- Joins a lift rotor to the rotating bell of its electric motor, on a drone with four of them.
- Datum: the bell's flat top face, h upward.
- Bell: a central boss 9.96 mm across and 3 mm high, and four M3 threads on a 38 mm circle, worked from above with 5.5 mm heads.
- Rotor hub: 32 mm across and 22 mm thick, with a 10.1 mm bore. It sits at h = 41. Its underside has two 3.1 mm holes, 8 mm deep, 10.5 mm either side of the axis, for drive pins ISO 2338 3 × 10 mm.
- Above the hub come a 1.9 mm washer and an M10 nut with 17 mm of thread.
- The motor's housing has a round opening of 50 mm.
- Load: 8.3 N m peak, 190 N of upward thrust, 5,500 rpm.
- Outdoors. 240 a year.

The rotor must run true, 41 mm above its motor. Turning makes the rotor's seat and the pilot about one axis in one setting, so I turn the whole part from 7075-T6 bar. The lower bore and the flange's underside are at the other end, and are cut in a second setting with the pilot held in a collet that runs true.

A flange 46 mm across and 4 mm thick sits on the bell and passes the 50 mm opening. A 10 mm bore centres it on the boss. The stem is 16 mm, where 8.3 N m gives only about 10 MPa; its size is for stiffness. The rotor's seat is 30 mm across. That leaves the flange screws' heads clear, since they begin at a radius of 16.3 mm, and a key reaches them straight from above.

A 10 mm pilot centres the hub and ends in M10. The thread starts 2 mm below the hub's top, so the nut can always clamp. Two pins carry the torque: 8.3 N m over 21 mm is 395 N each. It acts about 3 mm above the seat, halfway up the pin's free 6 mm, and so tips the pin in its hole. At the mouth of the 4 mm deep holes the pressure reaches about 280 MPa, which 7075-T6 bears, as it yields near 500 MPa. The pins themselves bend at about 450 MPa, which is too much for the soft steel of ISO 2338, so they must be changed to hardened ones, ISO 8734 3 × 10 mm. Their holes are 2.98 mm for a press fit, and are drilled and reamed in a jig.

CAD program (CadQuery, mm):

```python
"""Rotor driver. Screwed to the motor's bell; its 10 mm pilot ends in M10, and two pins drive the rotor."""

import cadquery as cq

BOOM_Z = -86
MOTOR_SEAT = -19
MOTOR_H = 58
DRIVER_PCD = 38
SHAFT_D = 10
ROTOR_Z = 5
HUB = (32, 22)
DRIVE_PIN_R = 10.5
ROTOR_WASHER = 1.9

DRIVER_SEAT = MOTOR_SEAT + MOTOR_H
HUB_SEAT = ROTOR_Z - BOOM_Z - HUB[1] / 2
DRIVER_FACE = HUB_SEAT - DRIVER_SEAT
DRIVER_TOP = DRIVER_FACE + HUB[1] + ROTOR_WASHER + 14
DRIVER_OUTSIDE = [(23, 0), (23, 4), (8, 4), (8, DRIVER_FACE - 4), (15, DRIVER_FACE - 4), (15, DRIVER_FACE), (SHAFT_D / 2, DRIVER_FACE), (SHAFT_D / 2, DRIVER_TOP - 1), (4, DRIVER_TOP)]
DRIVE_PINS, DRIVE_PIN_HOLE = [(0, k * DRIVE_PIN_R) for k in (1, -1)], 2.98

pilot_recess = cq.Workplane("XY").circle(SHAFT_D / 2).extrude(3.5)
driver_screws = cq.Workplane("XY").polarArray(DRIVER_PCD / 2, 45, 360, 4).circle(3.4 / 2).extrude(4)
drive_pins = cq.Workplane("XY", origin=(0, 0, DRIVER_FACE - 4)).pushPoints(DRIVE_PINS).circle(DRIVE_PIN_HOLE / 2).extrude(4)

result = (
    cq.Workplane("XZ")
    .polyline([(0, 0), *DRIVER_OUTSIDE, (0, DRIVER_TOP)])
    .close()
    .revolve(360, (0, 0), (0, 1))
    .cut(pilot_recess)
    .cut(driver_screws)
    .cut(drive_pins)
)
```
